Carries a robot vacuum's wheel and joins it to the last gear. Heights from the inner face of the wheel-side bush, gearbox upward.

- Wheel-side bush: bore 6 mm, z = -6 to 0. A nylon washer 1.6 mm thick lies on it.
- Cover bush: bore 3 mm, z = 11.4 to 14.4 mm.
- Last gear: glass-filled nylon, teeth from z = 0.9 to 8 mm, dropped on from above.
- Another gear's teeth pass 3.8 mm from the axis, z = 8.9 to 12.9 mm; the cover bush's boss must fit between.
- Wheel hub: acetal, from z = -7.7 mm down, fitted last. It is held by an M2.5 × 5 screw through a 1.6 mm floor.
- 0.9 N m between gear and wheel in a stall; 15 N from the floor at z = -11 mm; 105 rpm.
- 600,000 a year, at low cost.

Two plastic parts must take 0.9 N m from this shaft without slipping, so both get hexagons: 8 mm across flats for the gear, 5 mm for the hub. Cross pins or flats milled afterwards would add steps at this volume. Cold forming makes both hexagons straight from 6 mm wire, in a soft steel that upsets without cracking.

The gear's hexagon is a head 4.2 mm high. It also rests on the washer and stops the shaft from being pulled out. Above it a 30-degree cone leads to a stem of 2.96 mm, thin because its bush must pass the neighbouring gear. The stem carries no drive torque. The main journal is 5.96 mm. Both journals are ground, with 0.04 mm of play in their bushes.

In torsion the hub's hexagon is the weakest section. As a 5 mm round with a 2.5 mm hole it has a torsion modulus of 23 mm³, so 900 / 23 = 39 MPa. Its end is drilled 6 mm deep and tapped M2.5 for 4.5 mm, more than the 3.4 mm that the screw reaches.

The part in FreeCAD (millimetres):

```python
"""Output shaft. The output gear drives its hexagon head, and a hexagon at its end drives the hub.

Z points up into the gearbox; the inner face of the wheel-side bush, the brief's zero, is at z = -15 here.
"""

import math
import FreeCAD as App
import Part
from FreeCAD import Vector

LEAD_IN = 0.3
MOTOR_SCREW_D = 2.5
WHEEL_BUSH, WHEEL_BUSH_TOP = (6, 9, 6), -15
COVER_BUSH = (3, 5, 3)
RUNNING_PLAY = 0.04
WASHER = (6.4, 12, 1.6)
HEAD_D, HEAD_HEIGHT = 9, 4.2  # upset, then trimmed right through to the gear's hexagon
GEAR_HEX, HUB_HEX = 8, 5  # across flats
HUB_SEAT_D = 5.7  # over the corners
DIE_CONE = 30  # degrees a side, from the wire's size down to the cover's journal
SHAFT_TOP, SHAFT_FOOT = -0.6, -29.3
SHAFT_THREAD, SHAFT_DRILL = 4.5, (2.05, 6)  # for the wheel's screw
HEAD_FOOT = WHEEL_BUSH_TOP + WASHER[2]
HEAD_TOP = HEAD_FOOT + HEAD_HEIGHT
HUB_BOSS_TOP = -22.7
SHAFT_FLATS = [(HUB_HEX, SHAFT_FOOT, HUB_BOSS_TOP), (GEAR_HEX, HEAD_FOOT, HEAD_TOP)]


def outline(points):
    return Part.Face(Part.makePolygon(points + points[:1]))


def turned(profile):
    """A body of revolution about an upright axis, from (radius, z) points."""
    # drawn towards +y, so that the seam falls on a flat of the hexagons
    face = outline([Vector(0, r, z) for r, z in profile])
    return face.revolve(Vector(0, 0, 0), Vector(0, 0, 1), 360)


def slope(height, draft):
    return abs(height) * math.tan(math.radians(draft))


def seat(diameter, mouth, foot):
    """A bore with a lead-in at its mouth."""
    r, inward = diameter / 2, math.copysign(LEAD_IN, foot - mouth)
    return turned([(0, mouth), (r + LEAD_IN, mouth), (r, mouth + inward), (r, foot), (0, foot)])


def cone_length(wide, narrow):
    return (wide - narrow) / math.tan(math.radians(DIE_CONE))


def shaft_profile():
    """Radius and z from the wheel end up."""
    hub, head, wire = HUB_SEAT_D / 2, HEAD_D / 2, WHEEL_BUSH[0] / 2
    main, top = ((bush[0] - RUNNING_PLAY) / 2 for bush in (WHEEL_BUSH, COVER_BUSH))
    return [(0, SHAFT_FOOT), (hub - LEAD_IN, SHAFT_FOOT), (hub, SHAFT_FOOT + 2 * LEAD_IN), (hub, HUB_BOSS_TOP), (main, HUB_BOSS_TOP + LEAD_IN),
            (main, HEAD_FOOT), (head, HEAD_FOOT), (head, HEAD_TOP - LEAD_IN), (head - LEAD_IN, HEAD_TOP), (wire, HEAD_TOP),
            (top, HEAD_TOP + cone_length(wire, top)), (top, SHAFT_TOP - LEAD_IN), (top - LEAD_IN, SHAFT_TOP), (0, SHAFT_TOP)]


def hexagon(across_flats, foot, top):
    """An upright hexagonal prism with a corner on +x."""
    r = across_flats / 2 / math.cos(math.radians(30))
    corners = [Vector(r * math.cos(math.radians(a)), r * math.sin(math.radians(a)), foot) for a in range(0, 360, 60)]
    return outline(corners).extrude(Vector(0, 0, top - foot))


shaft = turned(shaft_profile())
for across_flats, foot, top in SHAFT_FLATS:
    trimming = Part.makeCylinder(HEAD_D, top - foot, Vector(0, 0, foot))
    shaft = shaft.cut(trimming.cut(hexagon(across_flats, foot, top)))
drill, depth = SHAFT_DRILL[0] / 2, SHAFT_FOOT + SHAFT_DRILL[1]
shaft = shaft.cut(turned([(0, SHAFT_FOOT), (drill, SHAFT_FOOT), (drill, depth), (0, depth + slope(drill, 31))]))
shaft = shaft.cut(seat(MOTOR_SCREW_D, SHAFT_FOOT, SHAFT_FOOT + SHAFT_THREAD))

result = shaft.removeSplitter()
Part.show(result)
```
